- Takes the drive from a servo motor's pinion: 9 teeth, module 0.3, shift +0.4, at 9 mm centres. Reduction 5.67:1.
- Torque on the wheel at stall is 0.095 N m, at about 4,400 rpm when free.
- It sits on a hard steel pinion of 12 teeth, module 0.3, shift +0.6, whose lowest 1.1 mm is turned down to 3.9 across. The pinion enters from above; a press fit would crack it.
- Heights from the pinion's foot: fixed deck at -0.2, another turning wheel at 1.4.
- Fixed walls stand 7.92 from the axis.
- Greased, 1,500 a year.

Nine teeth times 5.67 gives 51. Shifted in by 0.4 they keep the 9 mm centres, and the wheel measures 15.62 mm across its tips, 0.11 mm from the fixed walls.

The load is light: 95 / 7.65 = 12 N at the teeth. A plain disc of 1.1 mm is enough, with root stress under about 150 MPa, and leaves 0.3 mm to the wheel above.

The hole repeats the pinion's twelve turned-down teeth. It centres on their tips with 0.02 mm for the bond and is clear at their roots, so steel carries the torque and nothing is pressed. A countersink on the upper face guides the pinion in.

Stainless 420 is turned, broached, hobbed and hardened to 54 HRC. The teeth are 0.05 mm thinner than nominal, which gives most of the mesh's backlash without weakening the small pinion.

CAD program (FreeCAD, mm):

```python
"""First wheel."""

import math

import FreeCAD as App
import Part
from FreeCAD import Vector

SEAM_BREAK = 0.1
LEAD_IN = 0.3


class Gear:
    def __init__(self, module, teeth, shift, backlash=0.01, topped=0):
        self.module = module
        self.teeth = teeth
        self.shift = shift
        self.backlash = backlash  # off the tooth's thickness
        self.topped = topped  # off the tip diameter


PRESSURE_ANGLE = 20
WHEEL_BACKLASH = 0.05
WHEEL_TOPPED = 0.04
WHEEL_1 = Gear(0.3, 51, -0.4, WHEEL_BACKLASH, WHEEL_TOPPED)
PINION_1 = Gear(0.3, 12, 0.6, topped=0.06)
FACE_1 = 1.1
STUB_1 = 3.9
STUB_RELIEF = 0.05
BOND_GAP, FLANK_GAP = 0.02, 0.02  # hard wheels this small would crack in a press fit, so they are keyed, and bonded with retaining compound


def end_break(d, z, way, size=LEAD_IN):
    """What a chamfer takes off the upper (way 1) or lower (way -1) end of a round or toothed piece."""
    inward = Vector(0, 0, -way)
    ring = Part.makeCylinder(d / 2 + size, 4 * size, Vector(0, 0, z + way * size), inward)
    core = Part.makeCone(d / 2 - 3 * size, d / 2 + 3 * size, 6 * size, Vector(0, 0, z + 2 * way * size), inward)
    return ring.cut(core)


def tip_d(gear):
    return gear.module * (gear.teeth + 2 + 2 * gear.shift) - gear.topped


def root_d(gear):
    return gear.module * (gear.teeth - 2.5 + 2 * gear.shift)


def flank(gear, tip):
    """Points (radius, half the tooth's angle) up one involute flank, from the root's fillet to that tip diameter."""
    pressure, pitch_r = math.radians(PRESSURE_ANGLE), gear.module * gear.teeth / 2
    base_r, root_r = pitch_r * math.cos(pressure), root_d(gear) / 2
    thickness = gear.module * (math.pi / 2 + 2 * gear.shift * math.tan(pressure)) - gear.backlash
    start = max(base_r, root_r + 0.4 * gear.module)
    points = []
    for k in range(5):
        r = start + (tip / 2 - start) * k / 4
        roll = math.acos(min(base_r / r, 1))
        points.append((r, thickness / (2 * pitch_r) + math.tan(pressure) - pressure - math.tan(roll) + roll))
    return points


def at(r, angle):
    return Vector(r * math.cos(angle), r * math.sin(angle), 0)


def spline(points):
    curve = Part.BSplineCurve()
    curve.interpolate(points)
    return curve.toShape()


def toothed(gear, tip=None):
    """The outline of a spur gear, with a tooth on +x."""
    rise, root_r, pitch = flank(gear, tip or tip_d(gear)), root_d(gear) / 2, 2 * math.pi / gear.teeth
    (foot_r, foot), (tip_r, land) = rise[0], rise[-1]
    edges = []
    for k in range(gear.teeth):
        mid = k * pitch
        edges.append(spline([at(r, mid - half) for r, half in rise]))
        edges.append(Part.Arc(at(tip_r, mid - land), at(tip_r, mid), at(tip_r, mid + land)).toShape())
        edges.append(spline([at(r, mid + half) for r, half in reversed(rise)]))
        edges.append(Part.Arc(at(foot_r, mid + foot), at(root_r, mid + pitch / 2), at(foot_r, mid + pitch - foot)).toShape())
    return Part.Face(Part.Wire(edges))


def stub_hole(gear, stub_d):
    """The broached hole of a wheel: its pinion's teeth, centred on their ground tips and clear at their roots."""
    hole = Gear(gear.module, gear.teeth, gear.shift + STUB_RELIEF, gear.backlash - FLANK_GAP, gear.topped)
    return toothed(hole, stub_d + BOND_GAP)


def stub_mouth(gear, stub_d, z):
    """The countersink that leads the pinion into that hole."""
    mouth_r, root_r = stub_d / 2 + SEAM_BREAK, root_d(gear) / 2
    return Part.makeCone(mouth_r, root_r, mouth_r - root_r, Vector(0, 0, z), Vector(0, 0, -1))


wheel = toothed(WHEEL_1).extrude(Vector(0, 0, FACE_1))
wheel = wheel.cut(stub_hole(PINION_1, STUB_1).extrude(Vector(0, 0, FACE_1)))

# half a turn puts the cone's seam in a gap between teeth
chamfer = end_break(tip_d(WHEEL_1), 0, -1)
chamfer.rotate(Vector(0, 0, 0), Vector(0, 0, 1), 180)
wheel = wheel.cut(chamfer)
wheel = wheel.cut(stub_mouth(PINION_1, STUB_1, FACE_1))

result = wheel
Part.show(result)
```
